Play between the gear teeth of a pressure gauge would let its pointer wander. A light spring on the pinion shaft holds the teeth on one flank.

- Inner end: held on a collet neck 4.2 mm in diameter and 1 mm wide, on the pointer axis
- Outer end: soldered into a pillar's groove, 4.2 mm in diameter and 1 mm wide, 12.4 mm from that axis and in the same plane
- Preload at zero: half a turn
- Travel from there: 268° to full scale, 308° to the overload stop
- Torque: at least 0.1 N mm at zero, at most 0.35 N mm at the stop
- Room: 1.9 mm behind and 2.7 mm in front of the mid-plane; the next shaft is 27.3 mm away
- Follows pump pulses for years, dry, at −40 to +60 °C
- 20,000 a year

The torque has to stay within 0.1 to 0.35 N mm while the shaft turns almost a full turn beyond its preload. That calls for a long, thin strip in a flat spiral. Phosphor bronze is springy and takes soft solder.

The strip is 0.1 mm thick and 1 mm high, to fit the neck and the groove. It is coiled in 15 half turns with a pitch of 1 mm, so the turns lie 0.9 mm apart as coiled. The first half turn lies in the collet, which leaves about 265 mm free.

- At zero: 9.2 N mm² × 3.14 / 265 mm = 0.11 N mm
- At the stop, after 488°: 9.2 × 8.5 / 265 = 0.30 N mm, or 180 MPa in the strip, low for hard bronze

Half the length would double the torque at the stop to 0.6 N mm.

A straight leg of 5 mm leads to the outer eye. The eye wraps 270° round the groove, so it holds itself in place for soldering.

The part in build123d (millimetres):

```python
"""Hairspring. The first half turn lies in the collet; the eye at the outer end closes round a pillar's groove."""

from build123d import *

SPRING_T = 0.1
SPRING_H = 1
SPRING_SEAT_D = 4.2
SPRING_PITCH, SPRING_HALF_TURNS, SPRING_LEG, SPRING_EYE = 1, 15, 5, 270
SPRING_RADII = [(SPRING_SEAT_D + SPRING_T + i * SPRING_PITCH) / 2 for i in range(SPRING_HALF_TURNS)]

with BuildPart() as spring:
    with BuildLine():
        end, heading = (SPRING_RADII[0], 0), (0, -1)
        for radius in SPRING_RADII:
            arc = JernArc(end, heading, radius, -180)
            end, heading = arc @ 1, arc % 1
        leg = Line(end, end + heading * SPRING_LEG)
        JernArc(leg @ 1, heading, SPRING_RADII[0], SPRING_EYE)
    with BuildSketch(Plane.XZ):
        with Locations((SPRING_RADII[0], 0)):
            Rectangle(SPRING_T, SPRING_H)
    sweep()

result = spring.part
```
